A motor and a ball screw are joined by a coupling inside an aluminium housing. The fitter tightens the coupling through an opening in the top, which must then be shut against dust and fingers. Service staff want to see the coupling turn without opening anything.

- The opening is 35 × 27 mm. Round it lies a pocket 54 × 35 mm, 3 mm deep, with corners of 6 mm radius.
- Two M3 threads in the pocket's floor, 22 mm either side of its centre along the 54 mm length.
- The top should end flush with the housing.
- The coupling turns 16 mm below the pocket's floor and doesn't touch the cover.
- Dry dust, 5 to 40 °C. Removed now and then with a hand key.
- 600 a year.

Seeing the coupling asks for a clear material, and nothing loads the cover but a finger. Acrylic sheet of 3 mm fills the pocket's depth and ends flush. The laser cuts it in one pass, with no mould to pay for.

The outline is 0.3 mm smaller than the pocket all round: 53.4 × 34.4 mm, with corners of 5.7 mm. Acrylic grows about three times as much as aluminium when it warms, and it would crack if it were wedged in. The plate still rests on the ledge on all four sides, which keeps dust out.

The two 3.4 mm holes leave 3 mm of material to the edge. They are plain rather than countersunk, because a cone would wedge the sheet apart. So the sheet is flush, but the M3 button heads stand 1.65 mm above it. The screws go in without liquid threadlocker, which crazes acrylic.

The model, in OpenSCAD:

```openscad
/*
Housing window, drawn where it lies in the machine: x along its 53.4 mm, y up, z along its 34.4 mm.

The centre of the pocket's floor is at x = 0, y = 71, z = 22.5. Sizes of the machine's other pieces come along, and don't shape this one.
*/

$fn = 96;

SIDES = [-1, 1];
WINDOW_W = 54;
WINDOW_L = 35;
WINDOW_T = 3;
WINDOW_R = 6;
WINDOW_SCREW_W = 22;
WINDOW_PLAY = 0.3;

housing = [70, 74, 45];         // width, top, length
CLEARANCE = 3.4;                // for M3

WINDOW_MIDDLE = housing[2] / 2;

module window_outline(play = 0) {
    offset(r = WINDOW_R - play)
        square([WINDOW_W - 2 * WINDOW_R, WINDOW_L - 2 * WINDOW_R], center = true);
}

translate([0, housing[1] - WINDOW_T, WINDOW_MIDDLE])
    rotate([-90, 0, 0])
        linear_extrude(height = WINDOW_T)
            difference() {
                window_outline(WINDOW_PLAY);
                for (s = SIDES)
                    translate([s * WINDOW_SCREW_W, 0])
                        circle(d = CLEARANCE);
            }
```
